The toy's head comes in two shells, left and right, and plugs on to a bar that carries it. You're designing the block between them.

Take the bar's axis as datum. Two round pegs point back from it, 9.3 mm left and right of the middle. They are 3.8 mm thick and 6 mm long, and start at collars 10.5 mm behind the axis. The shells' flat undersides lie 3.2 mm above the pegs' axes. They have sockets for standard toy-brick studs (4.8 mm across, 1.8 mm high) at 4 mm left and right, 14.5 and 22.5 mm back.

A child pushes everything together, with no more than 50 N, and it must hold when the head is lifted. One per toy, 50,000 a year. A single side-moving core is allowed.

Four studs on top and two peg holes in front settle most of the block. ABS is stiff and holds size well enough for stud fits. The block is 25 mm wide, 16 mm long and 6.4 mm high, with half-round sides that follow the peg holes.

Two round press fits at once would be too hard for a child. Each hole has eight flats. The pair above and below the peg is 3.75 mm apart and grips by 0.05 mm, and the others leave 0.1 mm of play, so the wall can spring oval. The holes are 6.5 mm deep, so the collars seat before the pegs touch bottom. The push needs testing, and these cores must be held to about 0.02 mm.

The mould parts through the middle, and one slide draws both holes. A recess from below leaves a 1.2 mm roof under the studs, and a pocket behind each hole thins the sides, so they don't sink. Solid studs would be 3 mm thick with the roof, and could sink and lose their size. So each has a core from the recess, 2.4 mm across and 1.8 mm deep, which leaves 1.2 mm round it and above it.

The model, in build123d:

```python
"""Head brick. Takes the eye bar's pegs and carries both head shells"""

from typing import NamedTuple
from build123d import *

class Family(NamedTuple):
    """One of the two sizes of rod and socket."""
    rod: float         # rod diameter
    web: float         # width of the four ribs of a shank; a socket's locking ribs bear in the flutes between them
    plain: float       # round length at a rod's end, before the flutes
    thick: float       # connector thickness
    floor: float       # hub centre to the floor of a socket
    depth: float       # socket depth
    half: float        # socket axis to the outside of its arms
    throat: float      # gap between the lips of the arms
    lock_r: float      # radius of the two locking ribs
    lock_off: float    # socket axis to the centre of a locking rib
    bore: float        # hub hole
    wall: float        # spokes and walls
    tip_r: float       # rounding of arm tips and cells


SMALL = Family(rod=3.8, web=1.7, plain=4.0, thick=3.8, floor=6.25, depth=5.25, half=2.9, throat=3.32, lock_r=0.8, lock_off=2.18, bore=4.05, wall=0.85, tip_r=0.35)
STUD_D, STUD_H, STUD_PITCH = 4.8, 1.8, 8            # toy brick standard
PEG_GRIP = 0.05
HAND_PLAY = 0.1
BRICK_WALL = 1.2
DRAFT = 0.6
PEG_X = 9.3
PEG_COLLAR_AT = 8.9
PEG_COLLAR_L = 1.6
PEG_L = 6
HEAD_BASE = 3.2
HEAD_MOUNTS = (14.5, 22.5)
Y = Vector(0, 1, 0)
Z = Vector(0, 0, 1)
UP = (Align.CENTER, Align.CENTER, Align.MIN)


def studs(places):
    """Brick studs with a rounded top edge, standing on the given points."""
    with BuildPart() as stud:
        Cylinder(STUD_D / 2, STUD_H, align=UP)
        fillet(stud.edges().sort_by(Axis.Z)[-1], 0.3)
    return [Pos(p) * stud.part for p in places]


def hand_seat(d, length, grip):
    """A hole from z = 0 up with eight flats, of which the two across x grip the pin: its wall springs oval, so that a child can push it on"""
    with BuildPart() as seat:
        with BuildSketch():
            RegularPolygon((d + HAND_PLAY) / 2, 8, major_radius=False, rotation=22.5)
            Rectangle(d - grip, 2 * d, mode=Mode.INTERSECT)
        extrude(amount=length)
    return seat.part


BRICK_FRONT = PEG_COLLAR_AT + PEG_COLLAR_L


def peg_bores():
    with BuildPart() as bores:
        with Locations(*[Plane((s * PEG_X, BRICK_FRONT, 0), x_dir=Z, z_dir=Y) for s in (1, -1)]):
            add(hand_seat(SMALL.rod, PEG_L + 0.5, PEG_GRIP))
    return bores.part


def peg_reliefs(rear):
    start = BRICK_FRONT + PEG_L + 0.5 + BRICK_WALL
    with BuildPart() as reliefs:
        with BuildSketch(Plane.XY.offset(-HEAD_BASE - 0.5)):
            with Locations(*[(s * (PEG_X - 0.3), (start + rear - BRICK_WALL) / 2) for s in (1, -1)]):
                RectangleRounded(HEAD_BASE, rear - BRICK_WALL - start, 0.6)
        extrude(amount=1.5 * HEAD_BASE + 0.5, taper=DRAFT)
    return reliefs.part


length, rear = 2 * STUD_PITCH, BRICK_FRONT + 2 * STUD_PITCH
with BuildPart() as part:
    with BuildSketch(Plane.XZ.offset(-BRICK_FRONT)):
        SlotOverall(2 * (PEG_X + HEAD_BASE), 2 * HEAD_BASE)
    extrude(amount=-length)
    add(studs([(s * STUD_PITCH / 2, y, HEAD_BASE) for s in (1, -1) for y in HEAD_MOUNTS]))
    with BuildSketch(Plane.XY.offset(-HEAD_BASE)):
        with Locations((0, BRICK_FRONT + length / 2)):
            RectangleRounded(2 * (PEG_X - HEAD_BASE), length - 2 * BRICK_WALL, 0.6)
    extrude(amount=2 * HEAD_BASE - BRICK_WALL, taper=DRAFT, mode=Mode.SUBTRACT)
    with BuildSketch(Plane.XY.offset(HEAD_BASE - BRICK_WALL)):  # the studs are cored from the recess, so that they don't sink
        with Locations(*[(s * STUD_PITCH / 2, y) for s in (1, -1) for y in HEAD_MOUNTS]):
            Circle(STUD_D / 2 - BRICK_WALL)
    extrude(amount=STUD_H, taper=DRAFT, mode=Mode.SUBTRACT)
    add(peg_bores(), mode=Mode.SUBTRACT)
    add(peg_reliefs(rear), mode=Mode.SUBTRACT)

result = part.part
```
